- Job: close the top and rear of a field robot's electrics box against rain and dust, and carry its antenna mast. It comes off for service.
- Datum: middle of the box at the level of its frame tops. y runs to the rear, z up.
- Frames: tops at z 0, tapped M4 at x ±115 and y -275, -100, 100 and 275.
- Rear posts: outer faces at y 380, tapped M4 at x ±134 and z -110, -193 and -276.
- Side plates: outer faces 296 apart, from y -286 to the rear and down to z -298. Their edges lie 2 mm inside the frame and post faces, carry a sponge seal 3 mm thick, and turn the rear top corner at radius 88.
- Mast foot: 140 mm across at x 0, y 0, with four M4 inserts on a 90 mm circle, on the x and y axes. Mast and antenna weigh about 1.1 kg, centred 250 mm up.
- Charging socket: 35 × 16.5 at the rear, x 0, z -218, behind a rubber plug for a 50 mm hole.
- Ten a year.

One sheet over both top and rear leaves no joint for water at the corner. I cut it by laser from 2 mm 5052-H32, which takes forming well, and roll the rear down to an inside radius of 90 mm. That follows the side plates' 88 mm corner with 2 mm left for the seal, so the 3 mm sponge is squeezed by a third all along.

The sheet seats on the frames and posts, not on the sponge, so the screws can't crush the seal. Eight 4.5 mm holes on top and six at the rear match their threads.

The mast stands midway between the frames at y ±100, whose screws hold the sheet down on both sides of it. Its four holes take screws from below, so no heads lie in the rain under the foot. A 50 mm hole at the rear takes the charging plug. The cover is 296 mm wide, flush with the side plates.

The model, in build123d:

```python
"""Chassis cover."""

import math
from build123d import *

CHASSIS_HALF, CHASSIS_Z, CHASSIS_TOP = 148, 700, 998
CHASSIS_REAR = 380
CHASSIS_ROUND = 90
SIDE_T = 6
COVER_T = 2
BAY_HALF = CHASSIS_HALF - SIDE_T
FRAME_Y = (-275, -100, 100, 275)
COVER_FRONT, COVER_SCREW_X = -286, 115
SKIRT_POST, SKIRT_POST_Z, SKIRT_SCREW_Z = (16, 190, 8), 805, (-83, 0, 83)
SKIRT_SCREWS = [(s * (BAY_HALF - SKIRT_POST[0] / 2), SKIRT_POST_Z + z) for s in (1, -1) for z in SKIRT_SCREW_Z]
CHARGE_PORT, CHARGE_Z = 50, 780
FOOT_PCD = 90
CLEAR = {3: 3.4, 4: 4.5, 5: 5.5, 6: 6.6, 8: 9}
X, Y, Z = Vector(1, 0, 0), Vector(0, 1, 0), Vector(0, 0, 1)
DOWN = (Align.CENTER, Align.CENTER, Align.MAX)


def polar(r, angle, centre=(0, 0)):
    return centre[0] + r * math.cos(math.radians(angle)), centre[1] + r * math.sin(math.radians(angle))


def bolt_circle(d, count, start=0, centre=(0, 0)):
    return [polar(d / 2, start + 360 * k / count, centre) for k in range(count)]


def outline(points):
    """A closed outline; a corner with a third number is rounded to it."""
    face = Face(Wire.make_polygon([(p[0], p[1], 0) for p in points]))
    for p in points:
        if len(p) > 2:
            face = face.fillet_2d(p[2], [face.vertices().sort_by_distance((p[0], p[1], 0))[0]])
    return face


def drilled(d, depth, places, out=Z):
    """Holes into a face that looks along out."""
    with Locations(*[Plane(origin=p, z_dir=out).location for p in places]):
        Cylinder(d / 2, depth, align=DOWN, mode=Mode.SUBTRACT)


def chassis_profile(out):
    """The chassis from the side, so far outside the cover's inner face: foot, shoulder and brow."""
    return [(CHASSIS_REAR + out, CHASSIS_Z), (CHASSIS_REAR + out, CHASSIS_TOP + out, CHASSIS_ROUND + out), (COVER_FRONT, CHASSIS_TOP + out)]


with BuildPart() as cover:
    with BuildSketch(Plane(origin=(0, 0, -CHASSIS_TOP), x_dir=Y, z_dir=X)):
        add(outline(chassis_profile(COVER_T) + chassis_profile(0)[::-1]))
    extrude(amount=CHASSIS_HALF, both=True)
    drilled(CLEAR[4], COVER_T, [(x, y, COVER_T) for x in (-COVER_SCREW_X, COVER_SCREW_X) for y in FRAME_Y])
    drilled(CLEAR[4], COVER_T, [(x, y, COVER_T) for x, y in bolt_circle(FOOT_PCD, 4)])
    drilled(CLEAR[4], COVER_T, [(x, CHASSIS_REAR, z - CHASSIS_TOP) for x, z in SKIRT_SCREWS], -Y)
    drilled(CHARGE_PORT, COVER_T, [(0, CHASSIS_REAR, CHARGE_Z - CHASSIS_TOP)], -Y)

result = cover.part
```
